The white case of a bench instrument has an opening low at the front, through which a service hand reaches behind the screen. This part closes it. Measure from mid-width on the bench, y rearward and z up, in mm.

- The opening runs from y -180 forward through floor and front. It is 210 wide at the floor and 212 at its upper end.
- The case's outside floor is at z 15. Its front starts at y -225 and leans 27 degrees forward, up to the screen frame at z 117, whose underside rises rearward at 37.5 degrees. It bows forward by 3 over the case's 330 width.
- Two M3 nuts sit in a steel floor whose underside is at z 21, at (±70, -191). The steel's front edge is at y -200.
- The screen frame offers three rests behind the upper edge, at x -60, 0 and 60.
- Hands push on the face; ethanol wipes it. Flame class V-0.
- 2,500 a year.

The panel must continue the case's floor and leaning front, so it takes the same outer surface with a 0.6 mm gap at its sides and back. PC-ABS V0, injection moulded with a 3 mm wall, meets the flame class and gives a face that needs no paint.

Both screws are in the floor, so a push on the face tries to close the angle between floor and front. Three gussets tie the two together up to about 42 mm above the floor's outside. They stand at x -60, 0 and 60, in line with the rests behind the upper edge. Each is 2 mm thick at the foot and thins to about 1.2, which gives draft and limits sink marks.

Two bosses fill the 6 mm between the outside floor and the steel. With them the screws clamp solid plastic and do not bend the floor. Their 3.4 mm holes clear M3.

The part in build123d (millimetres):

```python
"""Chin panel."""

from functools import cache
from math import cos, radians, sin, tan
from build123d import *

WALL, SEAM = 3, 0.6
HALF = 165
FOOT = 15
SEAM_Z = 186
SHOULDER_Z = 216
CHIN_Y, CHIN_LEAN, CHIN_HALF, CHIN_BACK = -225, 27, 105, -180
REAR = 281
SHOULDER_Y = -97
CORNER = 32
REAR_CORNER = 20
CHIN_SCREWS, CHIN_RIBS = [(-70, -191), (70, -191)], (-60, 0, 60)
TILT, SCREEN_AT = 37.5, (0, -209, 190)
FRONT = Location(SCREEN_AT, (TILT, 0, 0))
FRAME_DEPTH = 17
CHASSIS_Z = 21
CHASSIS_FRONT = -200
CUT, KEEP = Mode.SUBTRACT, Mode.INTERSECT


def slope(degrees):
    return tan(radians(degrees))


def outline(half, y0, y1, r0, r1, bow0=0, bow1=0, inset=0):
    """A round-cornered outline from y0 to y1, whose ends may bow outward."""
    half, y0, y1 = half - inset, y0 + inset, y1 - inset
    with BuildSketch() as shape:
        with BuildLine():
            for y, bow in ((y0, bow0), (y1, -bow1)):
                ThreePointArc((-half, y + bow), (0, y), (half, y + bow)) if bow else Line((-half, y), (half, y))
            for x in (-half, half):
                Line((x, y0 + bow0), (x, y1 - bow1))
        make_face()
        fillet(shape.vertices().group_by(Axis.Y)[0], r0 - inset)
        fillet(shape.vertices().group_by(Axis.Y)[-1], r1 - inset)
    return shape.face()


def oblong(size, r, inset=0):
    return outline(size[0] / 2, -size[1] / 2, size[1] / 2, r, r, inset=inset)


def lofted(*levels):
    """A solid through (z, outline) levels, straight from one to the next."""
    return Solid.make_loft([face.outer_wire().moved(Pos(0, 0, z)) for z, face in levels], ruled=True)


def across(points, x0, x1):
    """A side profile of (y, z) or (y, z, corner radius), drawn from x0 to x1."""
    with BuildPart() as prism:
        with BuildSketch(Plane.YZ.offset(x0)) as side:
            Polygon(*[p[:2] for p in points], align=None)
            for y, z, r in (p for p in points if len(p) > 2):
                fillet(side.vertices().sort_by_distance((y, z, 0))[0], r)
        extrude(amount=x1 - x0, dir=(1, 0, 0))
    return prism.part


def pegs(places, z0, z1, d, draft=0):
    """Bosses or holes of diameter d at z0, which widen by their draft toward z1."""
    h, way = abs(z1 - z0), (0, 0, z1 - z0)
    return [Solid.make_cone(d / 2, d / 2 + h * slope(draft), h, Plane((x, y, z0), z_dir=way)) if draft else Solid.make_cylinder(d / 2, h, Plane((x, y, z0), z_dir=way)) for x, y in places]


def behind_bezel(y, z):
    """Where a point of the front lies in the side view."""
    return tuple((FRONT * Pos(0, y, z)).position)[1:]


SEAM_V = (SHOULDER_Z - SCREEN_AT[2] + FRAME_DEPTH * cos(radians(TILT))) / sin(radians(TILT))
CASE_SEAM = [behind_bezel(-190, -FRAME_DEPTH), (*behind_bezel(SEAM_V, -FRAME_DEPTH), 20), (SHOULDER_Y + 8, SHOULDER_Z), (-68, SEAM_Z, 14), (300, SEAM_Z)]


@cache
def case_body(inset=0):
    top = 230
    with BuildPart() as body:
        add(lofted(*[(z, outline(HALF + (z - SEAM_Z) * slope(1), CHIN_Y - (z - FOOT) * slope(CHIN_LEAN) + inset / 8, REAR + (z - SEAM_Z) * slope(1), CORNER, REAR_CORNER, 3, 0, inset)) for z in (FOOT + inset, top)]))
        fillet(body.edges().group_by(Axis.Z)[0], 7 - inset)
    return body.part


@cache
def above_case():
    return across([*CASE_SEAM, (300, 300), (CASE_SEAM[0][0], 300)], -200, 200)


@cache
def case_wall():
    with BuildPart() as shell:
        add(case_body())
        add([case_body(WALL), above_case()], mode=CUT)
    return shell.part


def chin_bay(inset=0):
    """Between the two seams; it widens upward, for draft."""
    return lofted(*[(z, outline(CHIN_HALF + z * slope(0.6), -340, CHIN_BACK, 6, 6, inset=inset)) for z in (0, 150)])


with BuildPart() as chin:
    add(case_wall())
    add(chin_bay(SEAM), mode=KEEP)
    gusset = [(CHIN_Y + 1.5, FOOT + 2), (CHASSIS_FRONT - 2, FOOT + 2), (CHIN_Y - 45 * slope(CHIN_LEAN) + 2, FOOT + 45)]
    for x in CHIN_RIBS:
        add((across(gusset, -2, 2) & lofted((FOOT, oblong((2, 900), 0.2)), (FOOT + 46, oblong((1.1, 900), 0.2)))).moved(Pos(x, 0, 0)))
    add(pegs(CHIN_SCREWS, CHASSIS_Z, FOOT + 2, 8, 2))
    add(pegs(CHIN_SCREWS, FOOT, CHASSIS_Z, 3.4, 1), mode=CUT)

result = chin.part
```
